A bent aluminium plate carries a prosthetic hand under a forearm brace. Stiffen its corner, and steady the brace's shell on it.

Datum: middle of the upright's rear face. The upright has two 4.5 mm holes for the stiffener, 7 mm above and below. Four more, on a 30 mm square round the datum, take the M4 screws that hold the hand; their heads, 7.6 mm wide, lie on the rear face and are turned from behind. Its bend starts 21.3 mm up and has a 3 mm inside radius. From there a tongue, 20 mm wide and 76 mm long, runs rearward and down, at 69° to the upright. It has 3.4 mm holes 14, 40 and 66 mm from the bend; M3 screws come through them from the shell and reach 7 mm past the plate. The shell rests on the tongue's upper side. Near the last hole its outside is a 16 mm flat between curves of 35 mm radius, with a raised bed along the middle.

When the wearer leans on the hand, the upright receives 100 N and 7.5 N m, either pitching the hand down or turning it sideways. Dry use; ten a year.

Pushing the hand down closes the 69° corner, so a block inside it works in compression. The lower end of the block is 34 mm from the bend and takes about 7,500 / 34 = 220 N. On an 18 × 8 mm wall that is 1.5 MPa, which sintered PA12 carries easily. A window in the middle leaves 8 mm walls. The corner is cut straight, clear of the plate's bend.

All five threads are brass inserts, wider than the plate's holes, so that tightening a screw pulls its insert against the plate and not out of the block. The M3 holes run 12 mm deep, past the screws' ends.

At the tongue's end the block widens to a saddle, 46 mm across and 16 mm long. Its two arms rise about 6 mm beside the tongue, shaped to the shell with 0.15 mm of play, and stop it rolling.

A sideways push is the harder case: the two M4 screws stand in one line, 9 mm from the block's edge, and may share 7,500 / 9 = 830 N, less what the plate's bend carries. This is to be tested.

The part in build123d (millimetres):

```python
"""Corner block. It fills the plate's corner, takes the splint's screws and cradles its shell.
X points up and Z rearward from the middle of the upright's front face, 3 mm ahead of the brief's datum."""

import math
from build123d import *

WRIST_X = 88
WRIST_Z = 116
INSERTS = {2: (3, 3, 2.4), 3: (4, 5, 3.4), 4: (5, 6, 4.5)}
LEAD_IN = 0.3
ARM_AT, ARM_SLOPE = (-27, 0, 148), 13
SPLINT_ROWS = [(0, 39, 14), (8, 39, 14), (110, 25, 22), (165, 25, 22)]  # x, radius of the two sides, flat between them
SPLINT_T = 3
PLATE_T = 3
PLATE_R = 3
TONGUE_W = 20
SPLINT_SCREWS = (14, 40, 66)  # along the tongue from its bend
BLOCK_W, BLOCK_WALL, BLOCK_END, BLOCK_SCREWS = 18, 8, 6, (-7, 7)  # the corner block braces the plate's bend
SADDLE_L, SADDLE_W, SADDLE_H, SADDLE_PLAY = 16, 46, 9, 0.15  # a saddle at the block's end cradles the shell, and takes the hand's roll
BACKING, BACKING_R = (13, 72, 3), 4  # a strip inside the shell takes the screws' heads
BED_PLAY, BED_DRAFT, BED_R = 1.8, 20, 2  # it lies flush with the shell's floor, in a bed formed there
OVER = Rot(180, 0, 0)


def point(frame, *at):
    return (frame * Pos(*at)).position


def rod(a, b, d):
    a, b = Vector(a), Vector(b)
    return Solid.make_cylinder(d / 2, (b - a).length, Plane(a, z_dir=b - a))


def lead_in(d):
    """The chamfer at the mouth of a hole that goes down from z = 0."""
    return Solid.make_cone(d / 2, d / 2 + LEAD_IN, LEAD_IN, Plane((0, 0, -LEAD_IN)))


def insert_hole(thread, spare=1.5):
    """The hole for a heat-set insert, downward from z = 0."""
    d, length, _ = INSERTS[thread]
    return rod((0, 0, 0), (0, 0, -length - spare), d) + lead_in(d)


ARM = Pos(*ARM_AT) * Rot(0, -ARM_SLOPE, 0)
BELLY_REAR, BELLY_FRONT = (point(ARM, x, 0, -r) for x, r, _ in SPLINT_ROWS[1:3])
TONGUE_SLOPE = math.degrees(math.atan2(BELLY_FRONT.Z - BELLY_REAR.Z, BELLY_FRONT.X - BELLY_REAR.X))
PLATE_BEND = 90 + TONGUE_SLOPE
PLATE_CORNER_Z = BELLY_FRONT.Z + (WRIST_X - BELLY_FRONT.X) * math.tan(math.radians(TONGUE_SLOPE)) - BACKING[2] / math.cos(math.radians(TONGUE_SLOPE))
PLATE_LEG = PLATE_CORNER_Z - (PLATE_R + PLATE_T) * math.tan(math.radians(PLATE_BEND / 2)) - WRIST_Z  # middle of the screw square to the bend
PLATE = Location(Plane((WRIST_X, 0, WRIST_Z), x_dir=(0, 0, 1), z_dir=(-1, 0, 0)))
PLATE_TONGUE = Pos(PLATE_LEG, 0, PLATE_R + PLATE_T) * Rot(0, -PLATE_BEND, 0) * Pos(0, 0, -PLATE_R - PLATE_T)  # within the plate
SPLINT_SEATS = [PLATE * PLATE_TONGUE * Pos(x, 0, -SPLINT_T) * OVER for x in SPLINT_SCREWS]
BLOCK_INSERTS = [Pos(x, 0, PLATE_T) * OVER for x in BLOCK_SCREWS]
SPLINT_INSERTS = [PLATE_TONGUE * Pos(x, 0, PLATE_T) * OVER for x in SPLINT_SCREWS]


def forearm(inset=0.0, past=0.0):
    """The brace from outside, or with an inset the forearm in it."""
    first, *middle, last = SPLINT_ROWS
    with BuildPart() as arm:
        for x, radius, flat in ((first[0] - past, *first[1:]), *middle, (last[0] + past, *last[1:])):
            with BuildSketch(Plane.YZ.offset(x)):
                SlotCenterToCenter(flat, 2 * (radius - inset))
        loft(ruled=True)
    return arm.part


def strip_bed(grow=0.0):
    """The hollow for the backing strip, in the brace's frame; grown by the shell's wall, the bead outside it."""
    width, length, thick = BACKING
    with BuildPart() as bed:
        with BuildSketch(Plane(ARM.inverse() * SPLINT_SEATS[1])):
            RectangleRounded(length + 2 * BED_PLAY, width + 2 * BED_PLAY, BACKING_R + BED_PLAY)
        extrude(amount=thick + 2, taper=-BED_DRAFT)
        fillet(bed.faces().filter_by(GeomType.PLANE).sort_by(SortBy.AREA)[-2].edges(), BED_R)
        if grow:
            offset(amount=grow)
    return bed.part


low, end = BLOCK_SCREWS[0] - BLOCK_END, SPLINT_SCREWS[-1] + BLOCK_END
under = [point(PLATE_TONGUE, x, 0, PLATE_T + depth) for x, depth in ((0, 0), (end, 0), (end, BLOCK_WALL))]
with BuildPart() as block:
    with BuildSketch(Plane.XZ) as side:
        Polygon((low, PLATE_T), (PLATE_LEG, PLATE_T), *[(corner.X, corner.Z) for corner in under], (low, PLATE_T + BLOCK_WALL), align=None)
        window = offset(side.sketch, -BLOCK_WALL - 2, mode=Mode.PRIVATE)
        offset(window, 2, mode=Mode.SUBTRACT)
    extrude(amount=BLOCK_W / 2, both=True)
    with BuildSketch(Plane(PLATE_TONGUE * Pos(end, 0, 0) * Location(Plane.YZ))):
        half = [(BLOCK_W / 2, PLATE_T + BLOCK_WALL), (SADDLE_W / 2, PLATE_T), (SADDLE_W / 2, -SADDLE_H), (TONGUE_W / 2 + 0.5, -SADDLE_H), (TONGUE_W / 2 + 0.5, PLATE_T)]
        Polygon(*half[::-1], *[(-y, z) for y, z in half], align=None)
    extrude(amount=-SADDLE_L)
    add([PLATE.inverse() * ARM * room for room in (forearm(-SADDLE_PLAY), strip_bed(SPLINT_T + 1))], mode=Mode.SUBTRACT)
    add([place * insert_hole(4, spare=2.5) for place in BLOCK_INSERTS] + [place * insert_hole(3, spare=7) for place in SPLINT_INSERTS], mode=Mode.SUBTRACT)

result = block.part
```
